This is the gripping surface of a robotic finger's last segment. It presses with 10 N in use and must survive 78.5 N, on clean or slightly oily objects. Take the segment's joint axis as origin, with z along the finger and y to its back. The aluminium segment has a flat palm face at y −3.2 and a round nose at z 31, about 11 mm wide. From the nose a tang 4.4 mm wide and 4 mm thick leans 22° toward the palm and ends near z 38. The finger must end at z 43. The previous segment's cheeks turn about the origin with a radius of 4.5 mm, and neighbouring fingers limit the width to 15 mm. Two are fitted per hand, so 1,200 a year.

One piece of NBR does both jobs: a pad along the flat palm face, and a full cap round the tang. It is pressed round a mandrel shaped like the segment, which draws out along the leaning tang, and is then bonded.

The pad starts at z 6, outside the 4.5 mm radius of the turning cheeks, and is at most 12.2 mm wide. It leaves the segment's flanks and back bare, so the finger stays slim.

Most rubber is where the finger presses: about 3 mm on the palm side of the tang, and nearly 5 mm beyond its end. The tang carries the load inside the cap, so a push on the tip does not rest on the bond at the nose alone.

The back of the cap is cut to a sloping flat, like a nail. It thins the tip for picking up small things and still leaves about 2 mm over the tang.

The model, in FreeCAD:

```python
"""Fingertip medium."""

import math

import FreeCAD as App
import Part
from FreeCAD import Vector

OUTER_LENGTH = {"long": 46, "medium": 43, "short": 37}
TIP_BEND = 22
TIP_L = 12
NAIL = [(2.9, -13), (-3.8, 1)]  # the flat on the back of the rubber tip: y, and z from its end
OUTER_PALM, TANG_W, TANG_T, TANG_L = -3.2, 4.4, 4, 8.5


def spline(points, start, end):
    """A cubic edge through points at parameters 0, 1, 2..., with the given end derivatives."""
    last = len(points) - 1
    ways = [start] + [(b - a) * 0.5 for a, b in zip(points, points[2:])] + [end]
    for _ in range(40):
        for i in range(1, last):
            ways[i] = ((points[i + 1] - points[i - 1]) * 3 - ways[i - 1] - ways[i + 1]) * 0.25
    poles = [points[0], points[0] + start * (1 / 3)]
    for i in range(1, last):
        poles.append(points[i] * 2 - points[i + 1] + (ways[i] * 2 + ways[i + 1]) * (1 / 3))
    poles += [points[-1] - end * (1 / 3), points[-1]]
    curve = Part.BSplineCurve()
    curve.buildFromPolesMultsKnots(poles, [4] + [1] * (last - 1) + [4], [float(i) for i in range(last + 1)], False, 3)
    return curve.toShape()


def section(x, y0, y1, z0, z1, above, below, mid):
    """The outline across a row at x: y0 to y1 wide at height mid, z0 to z1 high.

    above and below are the fullness of each half: 2 an ellipse, 6 nearly square.
    """
    y, half, edges = (y0 + y1) / 2, (y1 - y0) / 2, []
    for high, n in ((z1 - mid, above), (z0 - mid, below)):
        fine = []
        for k in range(401):
            t = k * math.pi / 400
            rise = abs(math.sin(t)) ** (2 / n) if 0 < k < 400 else 0
            across = math.copysign(abs(math.cos(t)) ** (2 / n), math.cos(t))
            # rows run along z, across is x, high is y
            fine.append(Vector(y + half * across, mid + high * rise, x))
        run = [0]
        for a, b in zip(fine, fine[1:]):
            run.append(run[-1] + (b - a).Length)
        points, i = [fine[0]], 0
        for k in range(1, 12):
            s = run[-1] * k / 12
            while run[i + 1] <= s:
                i += 1
            points.append(fine[i] + (fine[i + 1] - fine[i]) * ((s - run[i]) / (run[i + 1] - run[i])))
        points.append(fine[-1])
        way = Vector(0, math.copysign(run[-1] / 12, high), 0)
        edges.append(spline(points, way, way * -1))
    return Part.Wire(edges)


def even(rows, count):
    """Rows at even steps, on curves that pass through the given ones and never overshoot them."""
    steps = [math.hypot(b[0] - a[0], max(abs(v - u) for u, v in zip(a[1:5], b[1:5]))) for a, b in zip(rows, rows[1:])]
    rates = [[(v - u) / h for u, v in zip(a, b)] for a, b, h in zip(rows, rows[1:], steps)]
    slopes = [rates[0]]
    for a, b in zip(rates, rates[1:]):
        slopes.append([2 * p * q / (p + q) if p * q > 0 else 0 for p, q in zip(a, b)])
    slopes.append(rates[-1])
    out = []
    for i in range(count):
        s, k = i * sum(steps) / (count - 1), 0
        while k < len(steps) - 1 and s > steps[k]:
            s, k = s - steps[k], k + 1
        t, h = s / steps[k], steps[k]
        ends = zip(rows[k], rows[k + 1], slopes[k], slopes[k + 1])
        out.append([(1 + 2 * t) * (1 - t) ** 2 * a + t * (1 - t) ** 2 * h * p + t * t * (3 - 2 * t) * b + t * t * (t - 1) * h * q for a, b, p, q in ends])
    return out


def skin(rows, count=20):
    """A smooth solid through rows."""
    return Part.makeLoft([section(*row) for row in even(rows, count)], True, False, False, 8)


def outer_body(length):
    """What of an outer segment lies inside its rubber: the flat palm face, the round nose and the tang."""
    nose = length - TIP_L
    corners = [(-9, -12), (9, -12), (5.7, nose), (-5.7, nose), (-9, -12)]
    profile = Part.makePolygon([Vector(x, OUTER_PALM, z) for x, z in corners])
    body = Part.Face(profile).extrude(Vector(0, 16, 0))
    body = body.makeFillet(4.4, [
        e for e in body.Edges
        if e.BoundBox.YLength > 15 and abs(e.CenterOfMass.z - nose) < 0.01
    ])

    bend = math.radians(TIP_BEND)
    way = Vector(0, -math.sin(bend), math.cos(bend))
    out = Vector(0, math.cos(bend), math.sin(bend))
    root = Vector(-TANG_W / 2, OUTER_PALM + TANG_T / 2 + 0.1, nose - 2.5)
    end = root + way * TANG_L
    r0, r1 = TANG_T / 2, TANG_T / 2 - 0.2
    lean = math.asin((r0 - r1) / TANG_L)
    front = way * math.sin(lean) - out * math.cos(lean)
    back = way * math.sin(lean) + out * math.cos(lean)
    tang = Part.Wire([
        Part.LineSegment(root + back * r0, end + back * r1).toShape(),
        Part.Arc(end + back * r1, end + way * r1, end + front * r1).toShape(),
        Part.LineSegment(end + front * r1, root + front * r0).toShape(),
        Part.Arc(root + front * r0, root - way * r0, root + back * r0).toShape(),
    ])
    return body.fuse(Part.Face(tang).extrude(Vector(TANG_W, 0, 0))).removeSplitter()


def fingertip_outside(length):
    nose = length - TIP_L
    rows = [
        (6, -5.9, 5.9, -4.9, 3, 3, 3, -1.6),
        (11, -6.1, 6.1, -6.1, 3.4, 3, 3, -1.6),
        (nose - 3, -5.65, 5.65, -6.5, 3.8, 3, 3, -1.6),
        (length - 9, -5.4, 5.4, -8.2, 1.3, 3.6, 2.6, -3.1),
        (length - 5, -5, 5, -9.1, -0.6, 3.6, 2.4, -4.5),
        (length - 2, -4.2, 4.2, -8.9, -2.2, 3, 2.3, -5.4),
        (length - 0.5, -2.7, 2.7, -7.8, -3.6, 2.3, 2.3, -5.7),
        (length, -0.9, 0.9, -6.5, -5, 2.1, 2.1, -5.75),
    ]
    (y0, z0), (y1, z1) = NAIL
    corners = [(y0, z0), (6, z0), (6, z1), (y1, z1), (y0, z0)]
    nail = Part.Face(Part.makePolygon([Vector(-8, y, length + z) for y, z in corners]))
    return skin(rows, count=26).cut(nail.extrude(Vector(16, 0, 0)))


length = OUTER_LENGTH["medium"]

result = fingertip_outside(length).cut(outer_body(length))
Part.show(result)
```
